- Closes the rod end of a 50 mm air cylinder, guides the rod and hangs the cylinder on a frame pin.
- Datum: face toward the piston, z = 0, on the rod axis; z runs outward.
- Barrel: M52 x 1 inside, butts at z 7.5; O-ring 48 x 1.5 in its 52.4 mouth.
- Seal carrier: 25.6 h7 spigot, z 7.5 to 11; its outer seal needs a 38 bore to z 5.
- Cushion plug, 22 across, reaches z 23.
- Rod 20 f8, bush 20 x 23 x 25, seal 20 x 26 x 4, scraper 22.6 x 0.8.
- Frame pin 12 f8 at z 31.5, 35 below the axis; R17.5 eye, 16.5 +0.3 gap; two bushes 12 x 14 x 10.
- Rp1/4 ports on top and both sides, z 23.
- Valve sleeves M9 x 0.75, 45 degrees either side of top, z 16 and 23.
- 10 bar, 1,963 N thrust, weld spatter.
- Fork comes back to z 84.5.
- 5,000 a year.

Lugs, ports and rod gland in one piece call for a casting, and the air calls for a tight one. The lugs are 11.7 mm thick, more than pressure die casting fills soundly, so I investment-cast it in A356 and machine the fits.

The eye's R17.5 around a pin 35 below the axis sets the slot's roof at 17, with 0.5 to spare and 5.4 of wall under the bore. The lugs then bend with 1,963 × 18 / 3,280 mm³ = 11 MPa. The slot's inner end is cast wider, so the cutter runs out in it.

Five flats, 57 across, give ports and valves square faces. The port drillings stop 13 from the axis, 1.4 short of the pocket. They must be finished with a flat-bottomed cutter: the point of a common 118-degree drill is 3.5 long and would break into the pocket, past the speed throttle.

The nose is 32 across and ends at z 61.5. Seal and scraper go in through its 22 mouth. Three cored pockets take metal out of the front face, and four cored holes take a pin spanner for the barrel thread.

The model, in FreeCAD:

```python
"""Front cap."""

import math
import FreeCAD as App
import Part
from FreeCAD import Vector

ROD_D = 20
FORK_GAP = 16.6  # the gap for the frame's eye is 16.5 +0.3
FORK_W = 40
LEAD = 0.5  # lead-in chamfers
BREAK = 0.2  # broken edges
CAP_AF = 57
CAP_D = 60
CAP_EDGE = 0.8
DRAFT = 2  # on the nose and the cored pockets
SPIGOT_L = 7.5
SPIGOT_THREAD = 52
SPIGOT_CHAMFER = 0.7
SPIGOT_COLLAR, SPIGOT_ROOT = 0.7, 50  # the collar keeps the O-ring clear of the barrel's flare; the root stretches it 4 %
GLAND_W = 1.85  # groove for a 1.5 cord
CHECK_BORE, CHECK_BORE_L = 38, 5
CARRIER_FLOOR = 7.5
CARRIER_SEAT, CARRIER_SEAT_L = 25.5, 3.8
SEAT_LEAD = 0.3
POCKET_D = 23.2  # takes the cushion plug, and lets the rod's bush pass
GALLERY_D = 36.6  # the ring under the carrier's head joins three ports and the speed throttle
WAY_D, WAY_R = 4.2, 16.6  # drilled from that ring to each of them
SPOT_R = 28  # spot faces, from the rod's axis
PORT_ANGLES = (0, 90, -90)  # from the top, +Y, toward +X
PORT_D, PORT_PITCH, PORT_DRILL = 13.157, 1.337, 11.5
PORT_USEFUL = 11  # full thread for the longest R1/4 of ISO 7-1
TAP_LEAD = 1.5  # pitches of a short-lead tap's chamfer, and as many of chip room under it
PORT_THREAD_R = SPOT_R - PORT_USEFUL - TAP_LEAD * PORT_PITCH
PORT_FLOOR_R = PORT_THREAD_R - TAP_LEAD * PORT_PITCH
PORT_MOUTH = 14
PORT_SPOT = 17
SPEED_ANGLE, CUSHION_ANGLE = 45, -45
SLEEVE_SPOT = 13
SLEEVE_THREAD = 9
SLEEVE_DRILL = 8.3
SLEEVE_TAP_L = 9
SMALL_CORD, SMALL_CORD_ROOM = 1, 0.8  # O-rings of the needles and their sleeves
SEAT_D, SEAT_R, SEAT_RIM = 4, 15, 1
BYPASS_D, BYPASS_R, BYPASS_LEAN = 2.2, 23.5, 17  # from the chamber to the cushion needle, below its sleeve
BYPASS_SPOT, BYPASS_SPOT_L = 3, 0.7  # a square start for its drill
FRONT_PORT, FRONT_NEEDLES = 23, (16, 23)  # the speed needle, then the cushion needle
PIVOT_Z, PIVOT_DROP = 31.5, 35
STEP_Z = 35
RING_D, FACE_Z = 55.5, 46.5
NOSE_D, NOSE_Z = 32, 61.5
NOSE_FILLET = 1.5
WINDOW_IN, WINDOW_OUT, WINDOW_RIB, WINDOW_CORNER = 40, 49.5, 12, 1
WINDOW_DEPTH = 11
SPANNER_SQUARE, SPANNER_D, SPANNER_MOUTH = 33, 4.5, 6
SPANNER_DEPTH = 7
LUG_R = 14.5
EJECTOR_D, EJECTOR_DROP = 7.5, 30  # the ejector's seat on the front of each lug
LUG_BUSH_D = 14
SLOT_ROOF, SLOT_END = 17, 11  # the full gap clears a fixture's eye of R17.5
SLOT_RELIEF, SLOT_RELIEF_L = 0.5, 5.5  # the slot's end is cast wider, and the cutter runs out in it
NOSE_HOLE = 22
NOSE_LIP = 1.5
SCRAPER_ROOM, SCRAPER_ROOM_L = 23.4, 1.1  # scraper and rod seal go in, and are renewed, through the nose
LAND_D, LAND_L, BUSH_STOP_L = 21.6, 2, 1.3  # before and behind the rod seal
ROD_SEAL_D = 26
ROD_SEAL_ROOM = 4.5
ROD_BUSH_D, ROD_BUSH_L = 23, 25
SCRAPER_Z = NOSE_Z - NOSE_LIP
ROD_SEAL_Z = SCRAPER_Z - SCRAPER_ROOM_L - LAND_L
ROD_BUSH_Z = ROD_SEAL_Z - ROD_SEAL_ROOM - BUSH_STOP_L


def tan(degrees):
    return math.tan(math.radians(degrees))


def half_section(*points, rounds=()):
    """Half of a round piece's section, from (diameter, z) corners; rounds: (corner's index, radius)."""
    corners = [Vector(d / 2, 0, z) for d, z in points]
    ends = [(corner, corner) for corner in corners]
    arcs = {}
    for index, radius in rounds:
        corner = corners[index]
        before = (corners[index - 1] - corner).normalize()
        after = (corners[(index + 1) % len(corners)] - corner).normalize()
        half_angle = before.getAngle(after) / 2
        reach = radius / math.tan(half_angle)
        start, end = corner + before * reach, corner + after * reach
        middle = corner + (before + after).normalize() * (radius / math.sin(half_angle) - radius)
        arcs[index] = Part.Arc(start, middle, end).toShape()
        ends[index] = (start, end)
    edges = []
    for i in range(len(ends)):
        edges.append(Part.LineSegment(ends[i - 1][1], ends[i][0]).toShape())
        if i in arcs:
            edges.append(arcs[i])
    return Part.Face(Part.Wire(edges))


def turn(section):
    """A full turn of a half section about the rod's axis."""
    return section.revolve(Vector(0, 0, 0), Vector(0, 0, 1), 360)


def radial(angle, z, r):
    """A point r from a cap's axis and the direction outward, at an angle from the top."""
    out = Vector(math.sin(math.radians(angle)), math.cos(math.radians(angle)), 0)
    return out * r + Vector(0, 0, z), out


def bypass():
    """Mouth and direction of the cushion bypass."""
    mouth, out = radial(CUSHION_ANGLE, 0, BYPASS_R)
    return mouth, (Vector(0, 0, 1) - out * tan(BYPASS_LEAN)).normalize()


def bypass_length(cushion_z):
    return (cushion_z - SLEEVE_DRILL / 2 + BYPASS_D / 2) / math.cos(math.radians(BYPASS_LEAN))


def flats():
    """Six flats of an octagon: five for the ports and needles, and one underneath."""
    r = CAP_AF / 2
    a = r * tan(22.5)
    points = [(r, -r), (r, a), (a, r), (-a, r), (-r, a), (-r, -r), (r, -r)]
    return Part.Face(Part.makePolygon([Vector(x, y, 0) for x, y in points]))


SPIGOT_GLAND_Z = SPIGOT_L - SPIGOT_COLLAR - GLAND_W
SPIGOT = [
    (SPIGOT_THREAD - 2 * SPIGOT_CHAMFER, 0), (SPIGOT_THREAD, SPIGOT_CHAMFER),
    (SPIGOT_THREAD, SPIGOT_GLAND_Z), (SPIGOT_ROOT, SPIGOT_GLAND_Z),
    (SPIGOT_ROOT, SPIGOT_GLAND_Z + GLAND_W), (SPIGOT_THREAD, SPIGOT_GLAND_Z + GLAND_W),
    (SPIGOT_THREAD, SPIGOT_L),
]
POCKET_Z = CARRIER_FLOOR + CARRIER_SEAT_L
CAP_MOUTH = [
    (CHECK_BORE + LEAD, 0), (CHECK_BORE, 2 * LEAD), (CHECK_BORE, CHECK_BORE_L),  # the check seal's bore
    (GALLERY_D, CARRIER_FLOOR), (CARRIER_SEAT + SEAT_LEAD, CARRIER_FLOOR), (CARRIER_SEAT, CARRIER_FLOOR + SEAT_LEAD), (CARRIER_SEAT, POCKET_Z),
    (POCKET_D + 2 * LEAD, POCKET_Z), (POCKET_D, POCKET_Z + 2 * LEAD),
]
ROD_GLAND = [
    (POCKET_D, ROD_BUSH_Z - ROD_BUSH_L - LEAD), (ROD_BUSH_D, ROD_BUSH_Z - ROD_BUSH_L), (ROD_BUSH_D, ROD_BUSH_Z), (LAND_D, ROD_BUSH_Z), (LAND_D, NOSE_Z),
]
NOSE_GROOVES = [(ROD_SEAL_D, ROD_SEAL_Z - ROD_SEAL_ROOM, ROD_SEAL_ROOM), (SCRAPER_ROOM, SCRAPER_Z - SCRAPER_ROOM_L, SCRAPER_ROOM_L), (NOSE_HOLE, SCRAPER_Z, NOSE_LIP)]
VALVE_STEPS = [  # each needle's bore, from the pocket outward: seat, room, thread, O-ring's recess, spot face
    (SEAT_D, ROD_D / 2), (SLEEVE_DRILL, SEAT_R), (SLEEVE_THREAD, SPOT_R - SLEEVE_TAP_L), (SLEEVE_THREAD + 2 * SMALL_CORD, SPOT_R - SMALL_CORD_ROOM), (SLEEVE_SPOT, SPOT_R),
]


def spigot():
    """A cap's thread for the barrel, with the O-ring's groove and its collar."""
    return turn(half_section((0, 0), *SPIGOT, (0, SPIGOT_L)))


def ways_from_gallery(port_z, speed_z):
    """Angle and depth of each drilling that leaves the gallery."""
    return [*((angle, port_z - WAY_D / 2) for angle in PORT_ANGLES), (SPEED_ANGLE, speed_z - SEAT_D / 2 - SEAT_RIM)]


def air_ways(port_z, speed_z, cushion_z):
    """What is drilled into a cap: three ports, two needle bores with their seats, the ways between them, and the cushion bypass."""
    ways = []
    for angle in PORT_ANGLES:
        ways.append(Part.makeCylinder(PORT_DRILL / 2, CAP_D / 2, *radial(angle, port_z, PORT_FLOOR_R)))
        ways.append(Part.makeCylinder(PORT_D / 2, CAP_D / 2, *radial(angle, port_z, PORT_THREAD_R)))
        ways.append(Part.makeCone(PORT_D / 2, PORT_D / 2 + 2, 2, *radial(angle, port_z, SPOT_R - (PORT_MOUTH - PORT_D) / 2)))
        if angle:
            ways.append(Part.makeCylinder(PORT_SPOT / 2, CAP_D / 2, *radial(angle, port_z, SPOT_R)))
    for angle, z in ((SPEED_ANGLE, speed_z), (CUSHION_ANGLE, cushion_z)):
        for d, r in VALVE_STEPS:
            ways.append(Part.makeCylinder(d / 2, CAP_D / 2 - r + 1, *radial(angle, z, r)))
    for angle, depth in ways_from_gallery(port_z, speed_z):
        start, _ = radial(angle, CHECK_BORE_L, WAY_R)
        ways.append(Part.makeCylinder(WAY_D / 2, depth - CHECK_BORE_L, start))
    mouth, along = bypass()
    ways.append(Part.makeCylinder(BYPASS_SPOT / 2, BYPASS_SPOT_L + 1, mouth - along, along))
    ways.append(Part.makeCylinder(BYPASS_D / 2, bypass_length(cushion_z) + 1, mouth - along, along))
    return ways


def lug_block():
    """Both lugs in one piece, before the slot is cut."""
    x = -FORK_W / 2
    top, bottom = PIVOT_Z + LUG_R, PIVOT_Z - LUG_R
    a, b = Vector(x, -SLOT_ROOF, top), Vector(x, -PIVOT_DROP, top)
    c, d = Vector(x, -PIVOT_DROP, bottom), Vector(x, -SLOT_ROOF, bottom)
    outline = Part.Wire([
        Part.LineSegment(a, b).toShape(),
        Part.Arc(b, Vector(x, -PIVOT_DROP - LUG_R, PIVOT_Z), c).toShape(),
        Part.LineSegment(c, d).toShape(),
        Part.LineSegment(d, a).toShape(),
    ])
    lugs = Part.Face(outline).extrude(Vector(FORK_W, 0, 0))
    rims = [e for e in lugs.Edges if abs(e.CenterOfMass.x) > 1 and e.CenterOfMass.y < -SLOT_ROOF - LEAD]
    lugs = lugs.makeFillet(CAP_EDGE, rims)
    for side in (-1, 1):
        seat = Vector(side * (FORK_W + FORK_GAP) / 4, -EJECTOR_DROP, top - BREAK)
        lugs = lugs.cut(Part.makeCylinder(EJECTOR_D / 2, BREAK, seat))
    return lugs


def window_outline(z, inset):
    """Outline of the window on the +X side, drawn in by inset."""
    inner, outer = WINDOW_IN / 2 + inset, WINDOW_OUT / 2 - inset
    corner = WINDOW_CORNER - inset
    along = Vector(1, 1, 0).normalize()  # the rib's direction
    away = Vector(1, -1, 0).normalize()  # from the rib into the window
    from_rib = WINDOW_RIB / 2 + WINDOW_CORNER
    rounds = []
    for r, side in ((inner, 1), (outer, -1)):
        reach = r + side * corner
        centre = away * from_rib + along * math.sqrt(reach ** 2 - from_rib ** 2)
        out = centre * (1 / reach)
        middle = centre - (away + out * side).normalize() * corner
        rounds.append((centre - away * corner, middle, out * r))
    (a1, a2, a3), (b1, b2, b3) = [[Vector(p.x, p.y, z) for p in points] for points in rounds]
    (c1, c2, c3), (d1, d2, d3) = [[Vector(p.x, -p.y, z) for p in points] for points in rounds]
    return Part.Wire([
        Part.LineSegment(a1, b1).toShape(),
        Part.Arc(b1, b2, b3).toShape(),
        Part.Arc(b3, Vector(outer, 0, z), d3).toShape(),
        Part.Arc(d3, d2, d1).toShape(),
        Part.LineSegment(d1, c1).toShape(),
        Part.Arc(c1, c2, c3).toShape(),
        Part.Arc(c3, Vector(inner, 0, z), a3).toShape(),
        Part.Arc(a3, a2, a1).toShape(),
    ])


def front_cap_body():
    """The front cap's outside as it is cast: body with its flats, ring, nose, lugs, and the three windows and four holes of its face."""
    floor_z = FACE_Z - WINDOW_DEPTH
    window = Part.makeLoft([window_outline(FACE_Z, 0), window_outline(floor_z, WINDOW_DEPTH * tan(DRAFT))], True, True)
    window = window.makeFillet(LEAD, [e for e in window.Edges if e.CenterOfMass.z < floor_z + 0.01])

    body = turn(half_section(
        (0, SPIGOT_L), (CAP_D, SPIGOT_L), (CAP_D, STEP_Z), (RING_D, STEP_Z), (RING_D, FACE_Z),
        (NOSE_D + 2 * (NOSE_Z - FACE_Z) * tan(DRAFT), FACE_Z), (NOSE_D, NOSE_Z), (0, NOSE_Z),
        rounds=[(2, CAP_EDGE), (3, LEAD), (4, LEAD), (5, NOSE_FILLET), (6, LEAD)]))
    body = body.common(flats().extrude(Vector(0, 0, NOSE_Z)))
    body = body.fuse(lug_block()).removeSplitter()
    for angle in (0, 90, 180):
        body = body.cut(window.rotated(Vector(0, 0, 0), Vector(0, 0, 1), angle))
    for x in (-SPANNER_SQUARE / 2, SPANNER_SQUARE / 2):  # cored holes for the pin spanner
        for y in (-SPANNER_SQUARE / 2, SPANNER_SQUARE / 2):
            body = body.cut(Part.makeCone(SPANNER_D / 2 - SPANNER_DEPTH * tan(DRAFT), SPANNER_D / 2, SPANNER_DEPTH, Vector(x, y, FACE_Z - SPANNER_DEPTH)))
            body = body.cut(Part.makeCone(SPANNER_MOUTH / 2 - 1, SPANNER_MOUTH / 2, 1, Vector(x, y, FACE_Z - 1)))
    return body


def slot_relief(depth):
    """The cast end of the slot between the lugs."""
    width = FORK_GAP + 2 * SLOT_RELIEF
    relief = Part.makeBox(width, depth, SLOT_RELIEF_L, Vector(-width / 2, -SLOT_ROOF - depth, SLOT_END))
    relief = relief.makeFillet(CAP_EDGE, [e for e in relief.Edges if abs(e.CenterOfMass.y + SLOT_ROOF + depth / 2) < 0.01])
    return relief.makeFillet(LEAD, [e for e in relief.Edges if abs(e.CenterOfMass.y + SLOT_ROOF) < 0.01])


cap = front_cap_body().fuse(spigot()).removeSplitter()
cap = cap.cut(turn(half_section((0, 0), *CAP_MOUTH, *ROD_GLAND, (0, NOSE_Z))))
for d, z, width in NOSE_GROOVES:
    cap = cap.cut(Part.makeCylinder(d / 2, width, Vector(0, 0, z)))
for way in air_ways(FRONT_PORT, *FRONT_NEEDLES):
    cap = cap.cut(way)
# the slot for the fixture's eye
cap = cap.cut(Part.makeBox(FORK_GAP, PIVOT_DROP, NOSE_Z, Vector(-FORK_GAP / 2, -SLOT_ROOF - PIVOT_DROP, SLOT_END + SLOT_RELIEF_L / 2)))
cap = cap.cut(slot_relief(PIVOT_DROP))
# seats of the lug bushes
cap = cap.cut(Part.makeCylinder(LUG_BUSH_D / 2, FORK_W, Vector(-FORK_W / 2, -PIVOT_DROP, PIVOT_Z), Vector(1, 0, 0)))
for side in (1, -1):
    sink_r = LUG_BUSH_D / 2 + LEAD
    cap = cap.cut(Part.makeCone(sink_r, 0, sink_r, Vector(side * FORK_W / 2, -PIVOT_DROP, PIVOT_Z), Vector(-side, 0, 0)))

result = cap.removeSplitter()
Part.show(result)
```
